To show where a white control knob points, a contrasting disc fills the recess in its front: 28.2 mm across and 1.8 mm deep. A white pip, 3.3 mm across, stands in the recess, centred 14 mm from the axis, and must stay visible. The recess floor is 2 mm thick, with two 2.8 mm holes 18 mm apart, on a line square to the pip's. Behind it, a spring ring of 10.9 mm outside diameter surrounds the knob's hub and must be cleared. The disc must not come off in the user's fingers, and no fastener may show. The yearly need is 60,000, for use in dry rooms.

Black PC-ABS V0 gives the contrast without printing, and it moulds cheaply. The disc is 28 mm across and 1.8 mm thick, so it lies flush with 0.1 mm of air all round. A 3.5 mm round notch in its edge fits over the pip, which then reads as the pointer.

Snap hooks would need undercuts in a very small part. I use two plain 2.5 mm pegs instead, which pass through the knob's floor and are heat-staked behind it into heads 4.5 mm wide and 1.2 mm high. Each head needs about 4 mm of extra peg to melt down. The heads start 6.7 mm from the axis and clear the spring ring by about 1.3 mm. The cap can't be taken off again without breaking the heads, which nobody needs to do.

The model, in FreeCAD:

```python
"""Knob cap. Its notch sits on the knob's pointer; two pegs pass through the knob and are heat-staked inside.

Drawn as staked. It is moulded without the heads, with plain pegs about 6 mm long.
"""

import FreeCAD as App
import Part
from FreeCAD import Vector

KNOB_WALL = 2
DISC_D, DISC_T, POINTER_D = 28, 1.8, 3.5
PEG_D, PEG_PITCH, PEG_HEAD = 2.5, 18, (4.5, 1.2)
head = PEG_HEAD

# The half turn keeps the notch's seam line outside the disc
notch_at = Vector(-DISC_D / 2, 0, 0)
notch = Part.makeCylinder(POINTER_D / 2, DISC_T, notch_at)
notch = notch.rotated(notch_at, Vector(0, 0, 1), 180)
cap = Part.makeCylinder(DISC_D / 2, DISC_T).cut(notch)

pegs = [
    Part.makeCylinder(PEG_D / 2, KNOB_WALL, Vector(0, y, -KNOB_WALL))
    for y in (-PEG_PITCH / 2, PEG_PITCH / 2)
]
heads = [
    Part.makeCylinder(head[0] / 2, head[1], Vector(0, y, -KNOB_WALL - head[1]))
    for y in (-PEG_PITCH / 2, PEG_PITCH / 2)
]

result = cap.multiFuse(pegs + heads).removeSplitter()
Part.show(result)
```
